Between the back of a valve body, 68 × 82 mm, and a flat mounting panel there is a gap of 6 mm, and a part in that gap must let the whole valve be screwed on and off from the front with its actuator in place. Taken from the valve's axis, the body has holes for M4 countersunk screws, 16 mm long, at ±24 mm across and ±27 mm up; the panel has M5 threads at 42 mm right and 42 mm up, and at the opposite point lower left, while an air tube leaves the panel 52 mm to the right at axis height. The actuator's ring, 92 mm in diameter, is tightened by hand with up to 50 N on each side; acid may drip on everything, and three valves a box make 120 a year.

Screws into the body have to come from behind and screws into the panel from the front, so this is a plate that is fixed to the body first. It is routed from 6 mm polypropylene sheet, which resists the drips.

The plate follows the body's outline, and only two ears, 22 mm wide, run out diagonally to the panel's threads. A full rectangle over both points would cover the air tube. The M5 screws sit 59.4 mm from the axis; their 9.5 mm heads clear the 92 mm ring by 8.6 mm, so a key reaches them past the actuator.

Tightening the ring puts in 50 × 92 = 4,600 N mm. The two screws are 119 mm apart and take 39 N each. Around each 5.5 mm hole 8 mm of plate remains.

The M4 heads are sunk 2.5 mm below the rear face, so the plate lies flat on the panel and 12.5 mm of each screw reaches into the body.

The model, in OpenSCAD:

```openscad
// Air valve base, seen from the front: x runs right and y up from the valve's axis.
// z runs to the front from the plane of the valve's tubes, which lies 25 mm in front of the panel.

$fn = 96;

CLEARANCE_4 = 4.5;  // ISO 273 holes, by the screw's thread
CLEARANCE_5 = 5.5;
COUNTERSINK = 8.96;  // ISO 10642 M4
LINE_Y = 170;
PANEL_Y = 195;
BASE_Z = LINE_Y - PANEL_Y;
BASE_T = 6;
HEAD_BORE = 11;
HEAD_SINK = 2.5;
CORNER_R = 5.5;  // inside corners, where the ears leave the body's outline
AIR_BODY_W = 68;
AIR_BODY_H = 82;
AIR_BODY_R = 8;
EAR_AT = 42;
EAR_D = 22;
AIR_FEET = [[EAR_AT, EAR_AT], [-EAR_AT, -EAR_AT]];
AIR_BOLTS = [for (y = [27, -27], x = [-24, 24]) [x, y]];  // base to body
eps = 0.01;

module rectangle_rounded(w, h, r) {
    offset(r = r)
        square([w - 2 * r, h - 2 * r], center = true);
}

module outline() {
    offset(r = -CORNER_R)
        offset(delta = CORNER_R) {
            rectangle_rounded(AIR_BODY_W, AIR_BODY_H, AIR_BODY_R);
            hull()
                for (p = AIR_FEET)
                    translate(p)
                        circle(d = EAR_D);
        }
}

// Clearance hole with a 90 degree countersink at the bottom of the head's bore.
module bolt_hole() {
    rotate_extrude()
        polygon([
            [0, -eps],
            [HEAD_BORE / 2, -eps],
            [HEAD_BORE / 2, HEAD_SINK],
            [COUNTERSINK / 2, HEAD_SINK],
            [CLEARANCE_4 / 2, HEAD_SINK + (COUNTERSINK - CLEARANCE_4) / 2],
            [CLEARANCE_4 / 2, BASE_T + eps],
            [0, BASE_T + eps]
        ]);
}

// A plate that is screwed to a body from behind and to the panel from the front.
module valve_base(bolts, feet) {
    translate([0, 0, BASE_Z])
        difference() {
            linear_extrude(BASE_T)
                children();
            for (p = bolts)
                translate(p)
                    bolt_hole();
            for (p = feet)
                translate([p[0], p[1], -eps])
                    cylinder(d = CLEARANCE_5, h = BASE_T + 2 * eps);
        }
}

valve_base(AIR_BOLTS, AIR_FEET)
    outline();
```
